- A cover for the wiring window in the side of a robot's upper arm. It comes off for service.
- Datum: middle of the window, x along the arm.
- Window: 108 x 24 mm. Around it the casting has a milled recess, 131 x 44 mm and 2 mm deep; nothing but screw heads should stand above the arm's face.
- Threads in the recess: M2, at x = 0, ±19.8, ±39.6 and ±59.4 with y = ±16.5, and at (±59.4, 0).
- Between cover and casting lies a rubber gasket, 0.4 mm thick when pressed.
- Splash water, IP54. No load beyond the gasket's pressure and a knock by hand.
- 200 a year. It should look black, like the arm's trim.

A flat sheet does this, so it is cut by laser with its holes and painted black. I take 5052-H32, which resists splash water where the paint is scratched.

The recess sets the thickness. With 0.4 mm of gasket, 1.5 mm of sheet ends 0.1 mm below the arm's face; the next common gauge, 2 mm, would stand proud.

The outline is 125 x 39 mm with 2 mm corners. That leaves 3 mm to the recess at the ends and 2.5 mm at the sides, enough to get a blade under the cover when the gasket sticks. It overlaps the window by 8.5 mm at the ends and 7.5 mm along the sides, which is the gasket's land.

The sixteen holes are 2.4 mm, with 1.8 mm or more of metal to the edge. At 19.8 mm apart, the screws press the thin sheet evenly on the rubber.

The model, in build123d:

```python
"""Arm cover."""

import math
from collections import namedtuple
from build123d import *

CLEARANCE = {2: 2.4, 2.5: 2.9, 3: 3.4, 4: 4.5, 5: 5.5, 6: 6.6, 8: 9}  # ISO 273, medium
CAP_HEAD = {2: 3.8, 2.5: 4.5, 3: 5.5, 4: 7, 5: 8.5}  # ISO 4762
ARC = "arc"  # in an outline: a point on the arc between its neighbours
UP = (0, 0, 1)
HANGING = (Align.CENTER, Align.CENTER, Align.MAX)
Holes = namedtuple("Holes", "kind size points out depth through sink pitch", defaults=[None])  # points on the face, out of which "out" points


def for_screw(size, points, out, depth, sunk=0.0):
    """Clearance holes, counterbored so deep for a cap head."""
    return Holes("drill", CLEARANCE[size], points, out, depth, True, (CAP_HEAD[size] + 0.5, sunk) if sunk else None)


def corners(x, y):
    return [(x, y), (-x, y), (-x, -y), (x, -y)]


def turned_to(points, centre, angle):
    c, s = math.cos(math.radians(angle)), math.sin(math.radians(angle))
    return [(centre[0] + x * c - y * s, centre[1] + x * s + y * c) for x, y in points]


def at(points, z):
    return [(x, y, z) for x, y in points]


WINDOW_COVER = (125, 39)
WINDOW_COVER_T = 1.5
WINDOW_SCREWS = [(19.8 * i, 16.5 * j) for i in range(-3, 4) for j in (-1, 0, 1) if j or abs(i) == 3]


def outline(points):
    """A flat face from its corners; a third number rounds a corner or, if negative, chamfers it."""
    spots, edges, ends = [Vector(p[0], p[1]) for p in points], [], []
    for k, p in enumerate(points):
        last, here, coming, size = spots[k - 1], spots[k], spots[(k + 1) % len(spots)], p[2] if len(p) > 2 else 0
        if size == ARC:
            ends.append((last, here, coming))
            continue
        a, b = (last - here).normalized(), (coming - here).normalized()
        half = math.radians(a.get_angle(b)) / 2
        back = size / math.tan(half) if size > 0 else -size
        ends.append((here + a * back, here + (a + b).normalized() * (size / math.sin(half) - size) if size > 0 else None, here + b * back))
    for (start, middle, end), (onward, _, _) in zip(ends, ends[1:] + ends[:1]):
        if middle is not None:
            edges.append(Edge.make_three_point_arc(start, middle, end))
        elif (end - start).length > 1e-6:
            edges.append(Edge.make_line(start, end))
        if (onward - end).length > 1e-6:
            edges.append(Edge.make_line(end, onward))
    face = Face(Wire(edges))
    return face if face.normal_at().Z > 0 else -face


def oblong(length, width, radius, centre=(0, 0), angle=0.0):
    return outline([(*p, radius) for p in turned_to(corners(length / 2, width / 2), centre, angle)])


def prism(face, z0, z1, mode=Mode.ADD, plane=Plane.XY):
    extrude(plane.offset(z0) * face, z1 - z0, dir=plane.z_dir, mode=mode)


def drill(*groups):
    """Threads are drawn at their major diameter. Under a blind thread or reamed hole the drill has gone deeper."""
    for h in groups:
        with Locations(*[Plane(p, z_dir=h.out) for p in h.points]):
            Cylinder(h.size / 2, h.depth, align=HANGING, mode=Mode.SUBTRACT)
            if h.kind == "tap" and not h.through:
                Cylinder((h.size - h.pitch) / 2, h.depth + 1.6 * h.pitch, align=HANGING, mode=Mode.SUBTRACT)
            if h.kind == "ream" and not h.through:
                Cylinder(h.size / 2 - 0.1, h.depth + 0.55, align=HANGING, mode=Mode.SUBTRACT)
            if h.sink and h.sink[1]:
                Cylinder(h.sink[0] / 2, h.sink[1], align=HANGING, mode=Mode.SUBTRACT)
            elif h.sink:
                Cone(h.size / 2, h.sink[0] / 2, (h.sink[0] - h.size) / 2, align=HANGING, mode=Mode.SUBTRACT)


def plate_piece(face, thickness, *holes):
    with BuildPart() as piece:
        prism(face, 0, thickness)
        drill(*holes)
    return piece.part


WINDOW_COVER_HOLES = [for_screw(2, at(WINDOW_SCREWS, WINDOW_COVER_T), UP, WINDOW_COVER_T)]

result = plate_piece(oblong(*WINDOW_COVER, 2), WINDOW_COVER_T, *WINDOW_COVER_HOLES)
```
